Under the steel heel spring of a prosthetic foot, something soft must fill the space down to the rubber foot shell and soften each heel strike by at least 5 mm. Heights count from the floor and lengths back from the shin's centre line, in mm. The spring's underside is flat at height 42.5 from 38 to 66 back, and 32 wide with a rounded tip. The shell's inside floor is at about 21 at 46 back and 22 at 62 back; its inside is 58 wide at 46 back, 48 at 62 back, and closes in a round heel at 76. The force is 1,400 N a stride, centred 58 back, for 3 million strides inside a closed, sometimes damp shell. We build 1,200 feet a year.

About 20.6 mm of height stands under the strike point, so 5 mm of travel means squeezing the filling by a quarter. Solid rubber hardly changes volume and would push against the shell's walls. A microcellular polyurethane foam of about 0.5 g/cm³ gives way into its own cells. It should yield 7 to 8 mm, an estimate that needs a press test and a cycling test.

The spring's flat end covers about 810 mm², so the foam sees 1.7 MPa under it on average. But the flat's middle is 51 back and the force 58 back. Only the flat's last 14 mm, about 370 mm², is centred under the force, so near the tip the foam sees at least 1,400 / 370 = 3.8 MPa. The 7 to 8 mm goes with the average; the foam near the tip sinks deeper, so both tests must press through the spring's end, with the force centred 58 back. To spread the load, the cushion is as wide as the shell allows and runs right to the back of the heel.

Its outside follows the shell's inner surface with 0.05 mm of play, so it cannot wander. The top is one flat plane for bonding to the spring. The front is cut square at 36 mm back, 2 mm beyond the flat.

Moulding gives the curved underside directly.

CAD program (build123d, mm):

```python
"""Heel cushion."""

import math
from functools import cache
from build123d import *

CARRIER_SEAT = 58
TOE_T = 6
HEEL_T = 5
HEEL_PATH = (22, (40, -9), 22, (40, 9), 28)
LAST = [(-78, -7, 7, 34, 44, 58, 55), (-74, -18, 18, 24, 42, 78, 55), (-64, -26, 26, 20, 42, 100, 54), (-48, -31, 31, 19, 44, 124, 54), (-20, -35, 34, 19, 46, 150, 54), (12, -38, 35, 18, 44, 148, 54),
        (38, -41, 37, 16, 36, 113, 54), (60, -43, 39, 14, 32, 84, 52), (88, -45, 43, 12, 26, 64, 50), (120, -44, 46, 12, 24, 50, 52), (152, -36, 46, 15, 27, 46, 55), (172, -23, 38, 20, 30, 43, 55), (182, -7, 21, 27, 33, 39, 55)]
FOOT_WALL = 2.1
HEEL_CUSHION = -36


def side_view(*runs):
    """An outline in the x-z plane: a spline through each run of three points or more, straight lines between the rest."""
    edges, runs = [], [[Vector(x, 0, z) for x, z in run] for run in runs]
    for run, after in zip(runs, runs[1:] + runs[:1]):
        if len(run) > 1:
            edges.append(Edge.make_spline(run) if len(run) > 2 else Edge.make_line(*run))
        edges.append(Edge.make_line(run[-1], after[0]))
    return Face(Wire(edges))


def across(outline, half=70):
    return Solid.extrude(Pos(0, -half, 0) * outline, (0, 2 * half, 0))


def even(rows, step):
    """Rows at even steps, on curves that pass through the given ones without overshooting them."""
    gaps = [math.hypot(b[0] - a[0], max(abs(v - u) for u, v in zip(a[1:4], b[1:4]))) for a, b in zip(rows, rows[1:])]
    rates = [[(v - u) / h for u, v in zip(a, b)] for a, b, h in zip(rows, rows[1:], gaps)]
    slopes = [rates[0], *([2 * p * q / (p + q) if p * q > 0 else 0 for p, q in zip(a, b)] for a, b in zip(rates, rates[1:])), rates[-1]]
    out, count = [], round(sum(gaps) / step)
    for i in range(count + 1):
        s, k = i * sum(gaps) / count, 0
        while k < len(gaps) - 1 and s > gaps[k]:
            s, k = s - gaps[k], k + 1
        t, h = s / gaps[k], gaps[k]
        out.append([(1 + 2 * t) * (1 - t) ** 2 * a + t * (1 - t) ** 2 * h * p + t * t * (3 - 2 * t) * b + t * t * (t - 1) * h * q for a, b, p, q in zip(rows[k], rows[k + 1], slopes[k], slopes[k + 1])])
    return out


def foot_section(x, outer, inner, sole, widest, top, fullness):
    full, flat = fullness / 100, 0.7
    lower = [[(0, sole), (y * flat, sole), (y, widest - flat * (widest - sole)), (y, widest)] for y in (inner, outer)]
    upper = [[(y, widest), (y, widest + full * (top - widest)), (y * full, top), (0, top)] for y in (inner, outer)]
    return Wire([Edge.make_bezier(*[(x, y, z) for y, z in c]) for c in (lower[0], upper[0], upper[1][::-1], lower[1][::-1])])


def grown(rows, out):
    return [(x + out * min(max((x + 10) / 50, -1), 1), a - out, b + out, sole - out, widest, top + out, full) for x, a, b, sole, widest, top, full in rows]


@cache
def last(out=0.0):
    """The foot's outer form, or a surface so far outside it."""
    return Solid.make_loft([foot_section(*row) for row in grown(even(LAST, 8), out)])


def stations(t, path):
    """Where each step of a leaf spring's path begins, and the last ends: the length in the flat, and the place on the underside."""
    out = [(0, Location())]
    for step in path:
        s, place = out[-1]
        if isinstance(step, tuple):
            radius, turn = step
            centre = radius + t if turn > 0 else -radius
            out.append((s + math.radians(abs(turn)) * (radius + t / 2), place * Pos(0, 0, centre) * Rot(0, -turn, 0) * Pos(0, 0, -centre)))
        else:
            out.append((s + step, place * Pos(step, 0, 0)))
    return out


def filling(*corners):
    """What fills the foot shell within that outline."""
    with BuildPart() as foam:
        add(last(-FOOT_WALL - 0.05))
        add(across(side_view(*([corner] for corner in corners))), mode=Mode.INTERSECT)
    return foam.part


HEEL_UNDER = CARRIER_SEAT - TOE_T - HEEL_T
heel_end = stations(HEEL_T, HEEL_PATH)[-1][1].position
HEEL_SOLE = HEEL_UNDER + heel_end.Z

result = filling((-100, 0), (HEEL_CUSHION, 0), (HEEL_CUSHION, HEEL_SOLE), (-100, HEEL_SOLE))
```
